The lower half of an ingot oven has a thin metal lining, and this part closes it at each end. The lining's walls are 484 mm apart, with small bends where they meet the floor, and its rim is 344 mm above the floor. Outside the end lies a 50 mm insulating board, whose top must be covered, and then a cool steel wall 53 mm away. The air is at 280 °C; the lining grows 1.5 mm outwards at each end and must not touch that wall. Two chains, 20 mm wide and centred 108 mm either side of the middle, pass through twice. Above, they run on rails whose undersides are 311 mm up. On the way back the rails' undersides are 207 mm up and the chains' tops 246 mm. Eighty are needed a year.

Hot air and magnesium dust rule out painted steel, so it is stainless 304, 2 mm thick, laser-cut with a single bend. The upright face fills the 484 mm between the walls. The lip at its top reaches 50 mm outwards over the board and stops 3 mm short of the cool wall, twice what the lining grows.

All chain openings are 32 mm wide, which leaves 6 mm on each side of a chain. The upper two are open at the top and run out through the lip, so the rails can be laid in from above. The return openings are closed windows 47 mm high, with 8 mm above the chain. The two bottom corners are cut back 4 mm to clear the bends of the floor.

The part in OpenSCAD (millimetres):

```openscad
// Tub liner end.
//
// The origin lies on the underside of the lining's 2 mm floor, so z is 2 more than the height above the floor. x points into the oven.

$fn = 96;
eps = 0.01;

SIDES = [-1, 1];  // near, far
BEND_RADIUS = 2.5;  // inside
T = 50;
FRAME_WIDTH = 700;
INNER_Y = FRAME_WIDTH / 2 - T;
PITCH = 19.05;
ROLLER_D = 12;
TEETH = 17;
OVEN_CHAIN_Y = 108;
HEAD_Z = 1170;

function pitch_radius(teeth) = PITCH / 2 / sin(180 / teeth);

SHELL = 3;
BOARD = 50;
LINER = 2;
TUB_Y = INNER_Y - 1;
GROWTH = [3, 2];
TUB_Z = [825, 1230];
TUB_RIM = 1224;
WEAR_RAIL = [10, 25];
CHAIN_WAY = 32;
RAIL_TOP = HEAD_Z + pitch_radius(TEETH) - ROLLER_D / 2;
RETURN_TOP = HEAD_Z - pitch_radius(TEETH) - ROLLER_D / 2;

TUB_LINER_Y = TUB_Y - SHELL - BOARD - GROWTH[1];
TUB_FLOOR = TUB_Z[0] + SHELL + BOARD;

h = TUB_RIM - LINER - TUB_FLOOR;

function arc(centre, r, from, to, steps = $fn / 4) =
    [for (k = [0 : steps])
        let (a = from + (to - from) * k / steps)
        centre + r * [cos(a), sin(a)]];

// A box between the limits x, y and z.
module block(x, y, z) {
    translate([min(x), min(y), min(z)])
        cube([abs(x[1] - x[0]), abs(y[1] - y[0]), abs(z[1] - z[0])]);
}

// The section of the bent sheet: a wall with a flange at its top.
module folded() {
    bend = [-BEND_RADIUS, h - BEND_RADIUS];
    polygon(concat(
        [[-BOARD, h], [-BOARD, h + LINER]],
        arc(bend, BEND_RADIUS + LINER, 90, 0),
        [[LINER, LINER], [0, LINER]],
        arc(bend, BEND_RADIUS, 0, 90)
    ));
}

// Notches for the conveyor's upper run and windows for its return.
module chain_ways(x, base) {
    for (s = SIDES) {
        y = [s * OVEN_CHAIN_Y - CHAIN_WAY / 2, s * OVEN_CHAIN_Y + CHAIN_WAY / 2];
        block(x, y, [RAIL_TOP - WEAR_RAIL[1] - base, TUB_Z[1] - base]);
        block(x, y, [RETURN_TOP - WEAR_RAIL[1] - base, RETURN_TOP + 22 - base]);
    }
}

difference() {
    rotate([90, 0, 0])
        linear_extrude(height = 2 * (TUB_LINER_Y - LINER), center = true)
            folded();
    for (s = SIDES)
        block([-eps, LINER + eps], [s * (TUB_LINER_Y - 6), s * TUB_LINER_Y], [0, 6]);
    chain_ways([-BOARD - eps, LINER + eps], TUB_FLOOR);
}
```
